For a slider that runs along a 30 mm square steel rail in a measuring instrument: the rail's top and rear faces guide it, and from the two opposite faces something must press it home without play.

- Four places, each a through bore of 10 mm diameter in the aluminium slider, square to the rail. The bore is 10.5 mm long and starts 0.5 mm from the rail.
- A flat leaf spring lies on the slider's outer face, 11 mm from the rail, and covers the bore. It gives about 15 N when its end is lifted 0.6 mm off that face.
- The part passes this force to the rail and slides along it, dry, over 100 mm at up to 4 mm/s.
- It must follow the rail freely; if it sticks, the slider loses contact with its guide faces.
- 480 a year are needed.

The part has two sliding contacts: along the rail, and in and out of its bore. Both run dry, so I make the whole plunger of PTFE. A metal pin with a pad on its end would need a joint, and could bind in the aluminium bore.

The length sets the force. From rail to spring is 11 mm, and the spring needs 0.6 mm of lift, so the plunger is 11.6 mm long. If 0.1 mm wears off, the force falls by a sixth, to about 12.5 N, and the slider is still held.

The diameter is 9.95 mm, which leaves 0.05 mm in the bore: it moves freely but hardly tilts, as it is guided over 10.5 mm. The rail drags it sideways with only about 15 x 0.1 = 1.5 N. The pressure on its end is 15 / 78 = 0.19 MPa, low enough for PTFE.

It is turned from rod and faced at both ends to hold the length.

The part in FreeCAD (millimetres):

```python
"""Pad plunger."""

import FreeCAD as App
import Part
from FreeCAD import Vector

DATUM = 30
SLIDER_WALL = 26
SLIDE_PAD_D = 10
LEAF_PRELOAD = 0.6


def make_disc(d, height):
    return Part.makeCylinder(d / 2, height)


result = make_disc(SLIDE_PAD_D - 0.05, SLIDER_WALL - DATUM / 2 + LEAF_PRELOAD)
Part.show(result)
```
